If a robot's elbow overruns its range at full speed, this sacrificial piece must absorb about 153 J, and then be replaced on site. It sits on a flat cast seat, 9.5 mm from its centre to the nearest edge, and a lug on the upper arm strikes its free end 26 mm above the seat, moving nearly along its axis and covering its full width. The structure behind should see no more than about 20 kN, travel after contact should stay near 10 mm, and each robot has one for either direction, so 3,000 are made a year.

To stop 153 J in 10 mm takes about 15 kN on average. A thin tube that folds holds its force fairly steady, while a solid buffer would peak far higher.

I use 6063-T6, which folds without shattering. With 18 mm outside and a 2 mm wall, the section is 100 mm². At a mean crushing stress of about 160 MPa it gives 16 kN. That stress is an estimate, and the first peak may be higher, so drop tests must confirm both.

The cup is 26 mm long with a 3 mm floor. One M5 screw through the floor holds it, put in from the open end. Its head reaches 8 mm above the seat, so after 10 mm of folding the lug is still 8 mm away from it.

Drawn bar already has the right diameter. The lathe only faces, bores and drills it.

The model, in CadQuery:

```python
"""Crush cup."""

import cadquery as cq

BREAK = 0.5  # chamfer of turned edges and seat mouths
CLEARANCE = {3: 3.4, 4: 4.5, 5: 5.5, 6: 6.6, 8: 9, 10: 11, 12: 13.5, 16: 18}

CUP_D = 18
CUP_LENGTH = 26
CUP_WALL = 2
CUP_FLOOR = 3

result = (
    cq.Workplane("XY")
    .circle(CUP_D / 2)
    .extrude(CUP_LENGTH)
    .faces("<Z or >Z")
    .edges()
    .chamfer(BREAK)
    .faces(">Z")
    .workplane()
    .cboreHole(CLEARANCE[5], CUP_D - 2 * CUP_WALL, CUP_LENGTH - CUP_FLOOR)
)
```
